A work fixture has two long sides, each a frame of posts, struts and rails. This is the bottom member of one side.

- It fits between two end posts whose facing sides are 1,401 mm apart.
- Two struts, 60 mm square, stand on it 243.5 mm either side of its middle.
- At the same two places a cross tie, 60 mm square, butts against its inner side. Each tie has a central M10 thread 26 mm deep, and is drawn up with an M10 × 80 cap screw from the outside.
- Posts and struts are joined to it with corner brackets on M6 nuts for 8 mm slots.
- Load: about 150 N down through each strut.
- The fixture is re-squared on site, so joints must be adjustable.
- 60 a year.

Adjustable joints on M6 slot nuts point to slotted profile, so this is a length of extruded 6063-T6, 60 × 60 mm with two 8 mm slots in each face. It is sawn to 1,401 mm, the exact distance between the posts. Brackets go anywhere along the slots without further drilling.

Only the cross ties need holes. Two 11 mm holes run right through, 243.5 mm either side of the middle, drilled in a jig. They lie on the centre line, between the slots, where a land 22 mm wide carries the 16 mm screw head. The M10 × 80 screw passes 60 mm of profile and takes 20 mm of the tie's thread.

The ends stay plain, since the brackets hold them to the posts.

The model, in CadQuery:

```python
"""Fixture low rail, drawn standing on end: z runs along it from one end, and its outside is -y."""

import cadquery as cq

CLEAR = {3: 3.4, 4: 4.5, 5: 5.5, 6: 6.6, 8: 9, 10: 11, 12: 13.5, 16: 17.5, 20: 22}


def both(size):
    return -size, size


BAY = 487
PROFILE = 60
PROFILE_CORE = 8
SLOT = [(4, 0), (4, 2.2), (8.2, 2.2), (8.2, 4.5), (4, 9)]
SLOT_AT = 15
RAIL_LONG = 3 * BAY - PROFILE
RAIL_TIES = [(0, z) for z in both(BAY / 2)]


def quarter(points, k):
    for _ in range(k):
        points = [(-y, x) for x, y in points]
    return points


def profile_section():
    """Outline and voids of the slotted profile."""
    half = PROFILE / 2
    slot = [(-w, depth) for w, depth in SLOT] + SLOT[::-1]
    side = [(half, 1.5 - half), *[(half - depth, at + w) for at in both(SLOT_AT) for w, depth in slot], (half, half - 1.5)]
    void = [(10, -8), (18.5, -16), (18.5, -8.5), (23, -4.5), (27.5, -4.5), (27.5, 4.5), (23, 4.5), (18.5, 8.5), (18.5, 16), (10, 8)]
    return [p for k in range(4) for p in quarter(side, k)], [quarter(void, k) for k in range(4)]


def profile(long):
    outside, voids = profile_section()
    section = cq.Workplane("XY").circle(PROFILE_CORE / 2).polyline(outside).close()
    for void in voids:
        section = section.polyline(void).close()
    return section.extrude(long)


result = (
    profile(RAIL_LONG)
    .copyWorkplane(cq.Workplane("XZ", origin=(0, -PROFILE / 2, RAIL_LONG / 2)))
    .pushPoints(RAIL_TIES)
    .hole(CLEAR[10], PROFILE)
)
```
